A small metal hood covers the place where a motor's power cable comes out. It needs a seal underneath.

Zero lies midway between the hood's two screws, with x to the motor's rear. The hood's foot is a rectangle from x −15.5 to 8.5, 25 wide, with 1.5 corners. Under each screw, at (0, ±9.5), a metal foot 5.6 across stands down 0.8 and touches the motor. The hood is hollow, 10 wide back to x 6.9, but 18 wide from x −10.7 to −4.7. The cable's rubber bush fills a slot in the front wall, 9 wide from x −15.5 to −11; behind it the bush's wings are 14 wide, to x −7.5. The bush itself seals down to the motor.

The seat is flat, but a joint between two housings crosses it at x −4.5. From there back to x 6.0 it has an opening for the motor's wires, from y −5.1 to −0.7. It may reach 105 °C, under a cover with no oil. The hood comes off for repairs. Quantity: 6,000 a year.

The seat has a joint across it, so the seal should be soft: closed-cell nitrile foam, 1.2 mm thick. The hood's feet press it to 0.8 mm, a third, however hard the screws are pulled. It is sticky on top, so it stays on the hood during repairs.

A steel-rule die cuts it flat in one stroke. The outline follows the hood's foot. The window opens to the front, 9 mm wide round the bush's neck, then 14.6 mm for the wings and 10 mm behind them. There it ends at x 6.4, 0.5 mm ahead of the rear wall.

At each screw a 6 mm notch, open to the side, clears the metal foot. Between notch and window 1.5 mm of foam remain, the narrowest part of the seal. On one side the wires' opening reaches 0.1 mm under it, so 1.4 mm bear on the seat.

At 105 °C nitrile foam is near its limit, so its ageing needs a test.

CAD program (FreeCAD, mm):

```python
"""Outlet gasket. Closed-cell rubber, self-adhesive on top: it stays on the hood."""

import math
import FreeCAD as App
import Part
from FreeCAD import Vector

CORE_DRAFT = 2  # degrees, on the sides of the hood's slot for the bush
OUTLET_FRONT, OUTLET_REAR, OUTLET_WIDTH, OUTLET_CORNER = 15.5, 8.5, 25, 1.5
OUTLET_SCREW_Y = 9.5
OUTLET_WALL, OUTLET_ROOM_WIDTH, OUTLET_NECK = 1.6, 10, 4.5
CABLE_Z = 5.5
BUSH_D = 8.6
WING_FROM = 5
WING_LENGTH = 3
WING_SPAN = 14
GASKET_THICK = 1.2
GASKET_NOTCH = 6


def tan(degrees):
    return math.tan(math.radians(degrees))


def mirrored(half):
    return [*half, *[(x, -y) for x, y in half[::-1]]]


def upright_edges(shape):
    return [e for e in shape.Edges if e.BoundBox.ZLength > GASKET_THICK / 2]


OUTLET_LENGTH = OUTLET_FRONT + OUTLET_REAR
OUTLET_SCREWS = [(0, -OUTLET_SCREW_Y), (0, OUTLET_SCREW_Y)]
GASKET_STEPS = [(-OUTLET_FRONT - 1, BUSH_D + 2 * CABLE_Z * tan(CORE_DRAFT)), (OUTLET_NECK - OUTLET_FRONT, WING_SPAN + 0.6),
                (WING_FROM + WING_LENGTH + 0.5 - OUTLET_FRONT, OUTLET_ROOM_WIDTH), (OUTLET_REAR - OUTLET_WALL - 0.5, 0)]  # the window's width from each x on


def gasket_window():
    """The window, which is open to the front, round the bush's neck and wings."""
    half = [(x, -wide / 2) for (start, wide), (end, _) in zip(GASKET_STEPS, GASKET_STEPS[1:]) for x in (start, end)]
    points = [Vector(x, y, 0) for x, y in mirrored(half)]
    window = Part.Face(Part.makePolygon(points + points[:1])).extrude(Vector(0, 0, GASKET_THICK))
    return window.makeFillet(0.8, [e for e in upright_edges(window) if e.CenterOfMass.x > -OUTLET_FRONT])


def screw_notch(x, y):
    """A round-ended notch for a screw, open to the gasket's side."""
    r = GASKET_NOTCH / 2
    inner = y - math.copysign(r, y)
    outer = y + math.copysign(GASKET_NOTCH, y)
    arc = Part.Arc(Vector(x - r, y, 0), Vector(x, inner, 0), Vector(x + r, y, 0)).toShape()
    sides = Part.makePolygon([Vector(x + r, y, 0), Vector(x + r, outer, 0), Vector(x - r, outer, 0), Vector(x - r, y, 0)])
    return Part.Face(Part.Wire([arc, *sides.Edges])).extrude(Vector(0, 0, GASKET_THICK))


gasket = Part.makeBox(OUTLET_LENGTH, OUTLET_WIDTH, GASKET_THICK, Vector(-OUTLET_FRONT, -OUTLET_WIDTH / 2, 0))
gasket = gasket.makeFillet(OUTLET_CORNER, upright_edges(gasket))
gasket = gasket.cut(gasket_window())
for x, y in OUTLET_SCREWS:
    gasket = gasket.cut(screw_notch(x, y))

result = gasket.removeSplitter()
Part.show(result)
```
